- Joins a motor's magnet ring to its shaft. Heights z run along the shaft.
- Magnet ring: bore 40 mm, outside 49.8 mm, from z 17 to 31. It must sit true, in an air gap of 0.6 mm.
- Shaft: knurled seat 10.04 mm across from z 25.5 to 33, above a shoulder 12.8 mm across.
- A fixed bearing tube, 30 mm across, stands round the shaft up to z 24.5. The fixed floor round it lies at z 13.
- Torque up to 1.2 N m in both directions, at up to 2,500 rpm. A 100 to 1 gear follows, so rotor inertia counts 10,000 times at the joint.
- Made 240 times a year.

The bearings stand inside the magnet ring, so the hub has to be a bell that reaches over them. Its hollow is 35 mm wide and ends at z 25.5, which leaves 2.5 mm round the bearing tube and 1 mm above it.

7075 keeps the inertia low. The wall is about 2.5 mm and the web 3 mm. The hub is turned, with the magnets' seat and the shaft's bore in one chucking, so that the ring runs true.

The seat is 39.97 mm across and 11.5 mm long, with a 1.5 mm rim below it that sets the ring's height. The ring is glued: 1.2 N m is 60 N at that radius, spread over 1,440 mm², or about 0.04 MPa.

A boss 15 mm across gives the 10 mm bore 7 mm of length on the knurl, where it is pressed on against the shoulder.

CAD program (FreeCAD, mm):

```python
"""Rotor hub."""

import FreeCAD as App
import Part
from FreeCAD import Vector

LEAD_IN = 0.4
FIT = 0.03  # what a pilot is under its bore
STATOR_Z = 19
ROTOR_HUB_Z = 25.5
ROTOR_TOP = 33
ROTOR_BEARING = (10, 19, 5)  # 6800
FRAMELESS_MOTOR_BORE = 40  # rotor's bore


def half_section(profile):
    """A profile of (radius, z), to be revolved."""
    points = [Vector(r, 0, z) for r, z in profile]
    return Part.Face(Part.makePolygon(points + points[:1]))


def broken(profile):
    """The profile with a chamfer at each corner that gives one as its third number."""
    points = []
    for k, (r, z, *size) in enumerate(profile):
        if not size:
            points.append((r, z))
            continue
        for j in (k - 1, k + 1):
            end_r, end_z = profile[j % len(profile)][:2]
            way = Vector(end_r - r, 0, end_z - z)
            way.normalize()
            points.append((r + way.x * size[0], z + way.z * size[0]))
    return points


JOURNAL_R = ROTOR_BEARING[0] / 2
ROTOR_HUB_PROFILE = broken([
    (17.5, STATOR_Z - 3.5), (21.5, STATOR_Z - 3.5), (21.5, STATOR_Z - 2), ((FRAMELESS_MOTOR_BORE - FIT) / 2, STATOR_Z - 2), ((FRAMELESS_MOTOR_BORE - FIT) / 2, ROTOR_HUB_Z + 3, LEAD_IN),
    (7.5, ROTOR_HUB_Z + 3), (7.5, ROTOR_TOP - 0.5), (JOURNAL_R, ROTOR_TOP - 0.5), (JOURNAL_R, ROTOR_HUB_Z, LEAD_IN), (17.5, ROTOR_HUB_Z)])

result = half_section(ROTOR_HUB_PROFILE).revolve(Vector(0, 0, 0), Vector(0, 0, 1), 360)
Part.show(result)
```
